Folding scissors fill one 2.25 mm layer of a pocket multitool, and this half joins them to the body. It turns 180 degrees on a 2.45 mm pin; from there, x toward the tips when shut and y toward the backspring, the spring sits 4.5 mm above the pin and ends at x = -4.3, where it must stop the open tool, and a 2.45 mm stop pin at (9.5, 4.4) must carry the arm's share of the user's grip, about 80 N at x = 45. The other half pivots at (37.5, -5) on a flush 2.45 mm rivet with 3.6 mm countersunk heads, needs the far half of the thickness for its 22 mm blade, and opens 22 degrees until its heel lands 5 mm behind the rivet; a hairpin of 0.6 x 2 mm strip, rooted near (30, -6), needs room back to x = 13.5 and up to y = 0; 100,000 a year, in sweat and rain.

Blanked from 420, milled, hardened to 54 HRC and ground, the arm is 2.2 mm thick at the tang and about half that at the blade. The step between them, 5 mm behind the rivet, is also the stop for the other half's heel.

The shear face is flat round the rivet and leans 0.4 degrees toward the other blade from 8 mm ahead of it, so the edges press where they cross. The outer face tapers by 1 degree, which lets the sprung tips fold back into the layer.

A pocket behind the rivet houses the hairpin. Its root goes into a slit 0.7 mm wide and 5.5 mm deep under a 1.7 mm lip. The spine below the pocket is about 3.6 mm deep; 80 N on a 29 mm arm bends it at roughly 500 MPa, well within hardened 420.

A kick ahead of the tang lands on the stop pin, so the grip does not reach the backspring.

The model, in FreeCAD:

```python
"""Scissor arm."""

import math

import FreeCAD as App
import Part
from FreeCAD import Vector

LINER_T = 1.0
LAYER_T = 2.25
TOOL_T = LAYER_T - 0.05  # each tang turns free beside its spring
JAW_T = 2 * LAYER_T + LINER_T
REAR_D = 2.5
PIN_PLAY = 0.05
STOP = (9.5, 4.4)
STOP_D = 2.5
TANG_HOLES = [((0, 0), REAR_D)]
TANG_R, TANG_CAM_R, TANG_END = 4.5, 2.3, 0.2
SHOULDER_X = 4.3
BACK_Y = -9.6
KICK_Y = STOP[1] - (STOP_D - PIN_PLAY) / 2
TANG = [(SHOULDER_X, BACK_Y, 0.8), (SHOULDER_X, -TANG_R, 0.5),
        (-TANG_R - TANG_END, -TANG_R, TANG_CAM_R), (-TANG_R - TANG_END, TANG_R, TANG_CAM_R)]
KICK = [(0, TANG_R, 6), (6, KICK_Y, 6)]
RIVET, RIVET_D, RIVET_HEAD_D = (37.5, -5), 2.5, 3.6
BLADE_L = 22
BLADE_LAP = 0.4
LAP_X = -5
BEVEL_X = 4.5
SHEAR_ANGLE = 55
BOW_X, BOW = 8, 0.4  # from there on each shear face leans so many degrees into the other, so that the edges press where they cross; ground in, not bent
BLADE_TAPER = 1  # of the outer faces, so that the tips, pressed apart, still fold between the liners
TIP_BOW = (BLADE_L - BOW_X) * math.tan(math.radians(BOW))
SLIT_X, SLIT_Y, SLIT_L, SLIT_W, LIP_T = 25, -6.5, 5.5, 0.7, 1.7
LIP_TOP = SLIT_Y + SLIT_W + LIP_T
ARM_EDGE_Y = RIVET[1] - BLADE_LAP
SCISSOR_ARM = [*TANG, *KICK, (13.2, KICK_Y, 0.5), (13.2, SLIT_Y, 2.5), (SLIT_X, SLIT_Y, 0.5), (SLIT_X, LIP_TOP, 0.5), (33, LIP_TOP, 1.5), (35, -1.4, 3), (50.5, -1.8, 30),
               (RIVET[0] + BLADE_L, -4.1, 0.5), (RIVET[0] + BLADE_L, ARM_EDGE_Y), (41.1, ARM_EDGE_Y, 0.5), (40, -10.2, 3), (18, -10.2, 30)]
ARM_BEVEL = ([(RIVET[0] + x, ARM_EDGE_Y) for x in (BEVEL_X, BLADE_L + 1)], -TIP_BOW, SHEAR_ANGLE)


def outline(corners):
    """A closed outline through (x, y, radius) corners; a corner without a radius stays sharp."""
    points = [Vector(c[0], c[1], 0) for c in corners]
    edges = []
    first = last = None
    for i, corner in enumerate(corners):
        point = points[i]
        r = corner[2] if len(corner) > 2 else 0
        back = (points[i - 1] - point).normalize()
        ahead = (points[(i + 1) % len(points)] - point).normalize()
        half = back.getAngle(ahead) / 2
        start = point + back * (r / math.tan(half))
        end = point + ahead * (r / math.tan(half))
        if i:
            edges.append(Part.LineSegment(last, start).toShape())
        else:
            first = start
        if r:
            middle = point + (back + ahead).normalize() * (r / math.sin(half) - r)
            edges.append(Part.Arc(start, middle, end).toShape())
        last = end
    edges.append(Part.LineSegment(last, first).toShape())
    return Part.Wire(edges)


def blank(corners, thickness, holes):
    """A flat piece of one outline, with its pin holes."""
    piece = Part.Face(outline(corners)).extrude(Vector(0, 0, thickness))
    piece.translate(Vector(0, 0, -thickness / 2))
    for (x, y), d in holes:
        piece = piece.cut(Part.makeCylinder(d / 2, thickness + 2, Vector(x, y, -thickness / 2 - 1)))
    return piece


def prism(points, direction):
    """A straight prism over a closed polygon."""
    return Part.Face(Part.makePolygon([*points, points[0]])).extrude(direction)


def bevel(edge, z, angle):
    """What is ground off along a straight edge in x: the metal lies to its left and rises from z."""
    rise = JAW_T / 2 + 0.1
    run = rise / math.tan(math.radians(angle))
    x, y = edge[0]
    section = [(-run / 5, -rise / 5), (run, rise), (-run / 5, rise)]
    return prism([Vector(x, y + v, z + w) for v, w in section], Vector(edge[1][0] - x, 0, 0))


def half_lap(side):
    """What a scissor blade lacks: on that side half its thickness, flat round the rivet and then bowed toward the other blade; on the other side a taper."""
    end, outer = BOW_X + BLADE_L, -side * TOOL_T / 2
    bow, thinning = (side * BLADE_L * math.tan(math.radians(a)) for a in (BOW, BLADE_TAPER))
    lap = [(LAP_X, 0), (BOW_X, 0), (end, bow), (end, side * TOOL_T), (LAP_X, side * TOOL_T)]
    taper = [(BOW_X, outer), (end, outer + thinning), (end, outer)]
    return Part.makeCompound([
        prism([Vector(x, -8, z) for x, z in section], Vector(0, 16, 0))
        for section in (lap, taper)
    ])


arm = blank(SCISSOR_ARM, TOOL_T, TANG_HOLES)

lap = half_lap(-1)
lap.translate(Vector(*RIVET, 0))
arm = arm.cut(lap)

arm = arm.cut(Part.makeBox(2 * SLIT_L, SLIT_W, TOOL_T, Vector(SLIT_X - SLIT_L, SLIT_Y, -TOOL_T / 2)))

rivet_hole = Part.makeCylinder(RIVET_D / 2, TOOL_T + 2, Vector(*RIVET, -TOOL_T / 2 - 1))
rivet_head = Part.makeCone(RIVET_HEAD_D / 2, 0, RIVET_HEAD_D / 2, Vector(*RIVET, TOOL_T / 2), Vector(0, 0, -1))
arm = arm.cut(rivet_hole).cut(rivet_head)

arm = arm.cut(bevel(*ARM_BEVEL))

result = arm.removeSplitter()
Part.show(result)
```
